Turned by fingers and then by a 3 mm hex key, this screw pushes a vise's sliding jaw against the work.

Interfaces, measured along the screw's line from the pivot of the fork that carries it:
- The fork's bridge, from 46 to 53 mm, is tapped M5 x 0.8 in hardened stainless steel.
- The jaw has a ball seat of 2 mm radius, 1.5 mm deep. Its centre moves between 34.0 and 42.9 mm, and the screw tilts in it by up to 8 degrees.

Requirements:
- 3 N·m on the key, which gives 4.8 kN of thrust
- Full thread in the bridge when the seat is farthest out; a stop on the bridge when it is nearest
- No seizing in the bridge, in flushing water
- Nothing more than 11 mm from the screw's axis
- 600 a year

The nearest seat fixes the length. Its bottom is 32 mm from the pivot and the bridge ends at 53 mm, so the screw is 21 mm long under the knob, which then stops on the bridge. With the seat farthest out, the thread starts at 44.5 mm and fills the bridge.

The end is a ball of 1.9 mm radius, which can tilt in the 2 mm seat. Its 3.8 mm stem is thinner than the thread's root, so it passes the tapped hole; 4.8 kN on 11.3 mm² is 420 MPa. That needs hardened steel, and the water needs stainless, so I choose 420.

Stainless threads gall on each other, so the screw gets a thin hard chrome plating. It is turned from bar, with a 3.8 mm neck under the knob where the threading tool runs out. The knob is 13.5 mm across and 13 mm high, with a knurled rim for the fingers and a broached socket 4 mm deep.

The part in CadQuery (millimetres):

```python
"""Clamp screw. A screw with a round knob and a ball end. Origin: under the knob."""

import math

import cadquery as cq

SEAT_R = 2
KEY = 3  # the ISO 2936 hexagon key that turns the knob
SOCKET = KEY + 0.06  # across flats; within the 3.02 to 3.08 of ISO 4762, bare or plated
KNOB_D, KNOB_H = 13.5, 13
CLAMP_D = 5
CLAMP_L = 21
CLAMP_NECK_D, CLAMP_NECK_W = 3.8, 1.5
TIP_R, TIP_L = SEAT_R - 0.1, 3  # a ball end, which swivels in the jaw's seat
KNOB_SOCKET = 4
PILOT_OVER, CHIP_ROOM = 0.1, 0.5  # a socket's pilot hole is so much wider than the key, and deeper
CHAMFER = 0.5  # on both edges of the knob


def hex_socket(top, depth):
    """A hexagon socket with its pilot hole, as a solid to take away."""
    plane = cq.Workplane("XY", origin=(0, 0, top))
    pilot = plane.circle((KEY + PILOT_OVER) / 2).extrude(-(depth + CHIP_ROOM))
    return (
        cq.Workplane("XY", origin=(0, 0, top))
        .polygon(6, SOCKET / math.cos(math.pi / 6))
        .extrude(-depth)
        .union(pilot)
    )


def head_profile(d, height):
    """Half section of a round head with both edges chamfered, from the axis on top to its underside."""
    r = d / 2
    return [(0, height), (r - CHAMFER, height), (r, height - CHAMFER), (r, CHAMFER), (r - CHAMFER, 0)]


thread, neck = CLAMP_D / 2, CLAMP_NECK_D / 2
ball = TIP_R * math.sqrt(0.5)
screw = (
    cq.Workplane("XZ")
    .polyline([
        *head_profile(KNOB_D, KNOB_H), (neck, 0), (neck, -CLAMP_NECK_W),
        (thread, -CLAMP_NECK_W), (thread, TIP_L + thread - TIP_R - CLAMP_L),
        (TIP_R, TIP_L - CLAMP_L), (TIP_R, TIP_R - CLAMP_L),
    ])
    .threePointArc((ball, TIP_R - CLAMP_L - ball), (0, -CLAMP_L))
    .close()
    .revolve(360, (0, 0, 0), (0, 1, 0))
    .cut(hex_socket(KNOB_H, KNOB_SOCKET))
)

result = screw
```
